Top half of a drone controller's enclosure; 500 a year. It keeps spray off a 56 x 56 mm board with 3 mm corners and holds it down.

Datum: the centre of the board's top, +y rearward, +x to the right as seen from the front. The lower half's rim is level with it, 59.6 mm square. Tapping screws, 2.2 mm, rise 5.4 mm above it at (±29.5, -29.5) and (±23, 31).

Latching plugs, 4.8 mm high, enter over the edges:
- right: y = -21, -13, 20 (2 poles), -3 (4), 9 (6)
- left: y = -18, 0, 18 (2)
- rear: x = -14 (2), 0 (3)
- front: x = -12 (6)

Plug widths are 5.75, 7, 8.25 and 10.75 mm for 2, 3, 4 and 6 poles. A USB plug, 6.8 x 1.8 mm, enters in front at x = 12, centred 1.3 mm up.

A barometer at (11, 19) sits under a foam pad 6 mm high. A lamp at (-6.5, 19) must show through a 2 mm light pipe. Keep under 10 mm high. The board's corners are bare.

Eleven plug openings on four sides, and one for USB, all run out to the rim, so a mould could form them without slides. At only 500 a year I save that mould and sinter the lid from PA12, open side up.

Inside it is 5.5 mm high. That clears the 4.8 mm plugs and squeezes the barometer's foam by 0.5 mm, which keeps wind and light off the sensor. With a 1.5 mm roof the lid is 7 mm high.

Each notch is 0.3 mm wider than its plug on either side and 5.1 mm high. That doesn't keep mist out: a plug's body fills only 0.7 to 4 mm above the board, and the latch on it is 2.5 mm wide, so the eleven notches leave some 150 mm² open. So the board must not fly without a polyurethane coating 0.05 mm thick, which I ask of its designer, with only the sockets' mouths and the barometer masked; acrylic would soften in the solvents that many crop sprays carry. The USB opening is 8.6 x 3.4 mm.

Posts of 3.2 mm diameter at (±26, ±26) press the board onto its seat, so that it needs no screws of its own. If they ended level with the wall, which lands on the rim, they would only touch the board, and a 1.6 mm board that is 10% thin would lie 0.16 mm loose. So they end 1 mm above the board, each with a foam rubber pad 1.5 mm thick stuck under it. That squeezes the pads by 0.5 mm, or by 0.34 mm on a thin board; the coating adds up to 0.1 mm. A 2.2 mm hole takes the light pipe.

The four ears have 1.8 mm pilots, 6 mm deep, for screws that reach 5.4 mm. The rear pair stands closer together than the front pair, so the lid fits only one way.

CAD program (build123d, mm):

```python
"""Controller lid. z = 0 is the board's top, which a post in each corner presses down through a foam rubber pad."""

from build123d import *

PILOT = 1.8
TAPPING_L = 9.5
PILOT_L = TAPPING_L - 1
CONTROLLER = (56, 56)
CASE_WALL = 1.5
CASE_PLAY = 0.3
CASE_ROOM = 5.5
POST_GAP = 1  # between a post and the board, for a foam rubber pad 1.5 mm thick
EAR_D = 5.6
CASE_EARS = ((-29.5, -29.5), (29.5, -29.5), (23, 31), (-23, 31))  # the lid fits one way only
LED_AT, LIGHT_PIPE = (-6.5, 19), (2, 6.5)
USB_X = 12
SOCKETS = {  # JST GH sockets on the flight controller: the way the mouth faces, place along that edge, poles
    "M1": (0, -21, 2), "M2": (0, -13, 2), "RADIO": (0, -3, 4), "GNSS": (0, 9, 6), "M3": (0, 20, 2), "PUMP": (90, 14, 2),
    "RC": (90, 0, 3), "M4": (180, -18, 2), "M5": (180, 0, 2), "M6": (180, 18, 2), "POWER": (270, -12, 6)}
PLUGS = {"GH": (1.25, 4.5, 4, 3.5), "Micro-Fit": (3, 3.9, 5.3, 7.4)}  # pitch, width beyond the poles, height, length out of the socket
MOUTH_IN = 0.9
LATCH_H = 0.8
POWER_SOCKETS = ("IN", "OUT")  # names of Micro-Fit 3.0 sockets; this board has none, all of its own are JST GH
ABOVE = (Align.CENTER, Align.CENTER, Align.MIN)


def plug_size(poles, series):
    pitch, rim, height, length = PLUGS[series]
    return length, (poles - 1) * pitch + rim, height


def board_outline(size, corner, grow, ears=()):
    """A board's outline, grown all round, with an ear for each screw."""
    with BuildSketch() as outline:
        RectangleRounded(size[0] + 2 * grow, size[1] + 2 * grow, corner + grow)
        if ears:
            with Locations(*ears):
                Circle(EAR_D / 2)
    return outline.sketch


def socket_place(sockets, size, name):
    """The mouth of a socket, on the board's top; X points out of it."""
    way, along, _ = sockets[name]
    return Rot(0, 0, way) * Pos(size[way % 180 // 90] / 2 - MOUTH_IN, along)


USB_MOUTH = Pos(USB_X, -CONTROLLER[1] / 2) * Rot(0, 0, -90)


def make_cover(size, corner, sockets, ears, foot, room):
    """A closed roof over a board whose top is z = 0. The wall goes down to foot, with a notch for each plug."""
    with BuildPart() as cover:
        extrude(Pos(0, 0, foot) * board_outline(size, corner, CASE_PLAY + CASE_WALL, ears), amount=room + CASE_WALL - foot)
        extrude(Pos(0, 0, foot) * board_outline(size, corner, CASE_PLAY), amount=room - foot, mode=Mode.SUBTRACT)
        for name, (_, _, poles) in sockets.items():
            length, width, height = plug_size(poles, "Micro-Fit" if name in POWER_SOCKETS else "GH")
            with Locations(socket_place(sockets, size, name)):
                Box(length + 2, width + 2 * CASE_PLAY, height + LATCH_H + CASE_PLAY, align=(Align.MIN, Align.CENTER, Align.MIN), mode=Mode.SUBTRACT)
        with Locations([(x, y, foot) for x, y in ears]):
            Cylinder(PILOT / 2, min(room + 0.5 - foot, PILOT_L), align=ABOVE, mode=Mode.SUBTRACT)
    return cover.part


with BuildPart() as lid:
    add(make_cover(CONTROLLER, 3, SOCKETS, CASE_EARS, 0, CASE_ROOM))
    with Locations((0, 0, POST_GAP)), GridLocations(CONTROLLER[0] - 4, CONTROLLER[1] - 4, 2, 2):
        Cylinder(1.6, CASE_ROOM - POST_GAP, align=ABOVE)
    with Locations(LED_AT):
        Cylinder(LIGHT_PIPE[0] / 2 + 0.1, CASE_ROOM + CASE_WALL, align=ABOVE, mode=Mode.SUBTRACT)
    with Locations(USB_MOUTH * Pos(-1, 0)):
        Box(CASE_PLAY + CASE_WALL + 1, 8.6, 3.4, align=(Align.MIN, Align.CENTER, Align.MIN), mode=Mode.SUBTRACT)

result = lid.part
```
